The narrow rail of a portable cutting gantry is a hollow extrusion with a hardened guide rod bonded into a groove on each side. Something must close each end, and keep the rods from creeping out should a bond let go.

Requirements, with X = 0 at the rail's centre and Z = 0 at its underside:
- Rail end: X ±37, Z 0 to 55, with one upper corner stepped down to Z 40 for a rack. The step is on the left at one end of the rail and on the right at the other.
- Rods: 10 mm, centred at X ±35, Z 32, flush with the rail's end.
- Threads in the rail: M5, 12 deep, at X ±30, Z 7.
- It comes off whenever the gantry is rolled off the rail for transport.
- Load: only the drag of rollers on a loose rod, some tens of newtons. Hands and trailer beds touch it often.
- 400 a year.

The rods reach out to X ±40, beyond the rail itself, so the plate is 80 mm wide to cover them fully. At 55 mm high it also hides the hollow section and the rack's step. A full rectangle with both holes on one line is symmetrical, so the same plate fits either end although the step changes sides.

The load is small. I take 6 mm 6061-T6 because the plate gets knocked on trailers, and a thin sheet held only along its lower edge would bend away from the rods. It is laser cut, and the two 5.5 mm holes are drilled in a jig. Corners have a 3 mm radius, and tumbling takes the edge off the cut before anodising. Two screws are all that the crew has to undo to take it off. The carriage's stop block on top of the rail has two more, and must come off too before the gantry rolls free.

The part in CadQuery (millimetres):

```python
"""Outboard end plate, lying flat: Y is the height over the rail's underside, and the face at Z = 0 goes against the rail."""

import cadquery as cq

SIDES = (-1, 1)
CLEARANCE = {3: 3.4, 4: 4.5, 5: 5.5, 6: 6.6, 8: 9, 10: 11}  # ISO 273, medium
RAIL_H = 55
OUTER_HALF = 37
END_T = 6

OUTER_END_SCREWS = [(s * (OUTER_HALF - 7), 7) for s in SIDES]

plate = (
    cq.Workplane("XY")
    .box(2 * (OUTER_HALF + 3), RAIL_H, END_T, centered=(True, False, False))
    .edges("|Z")
    .fillet(3)
    .faces(">Z")
    .workplane(origin=(0, 0, 0))
    .pushPoints(OUTER_END_SCREWS)
    .hole(CLEARANCE[5])
)

result = plate
```
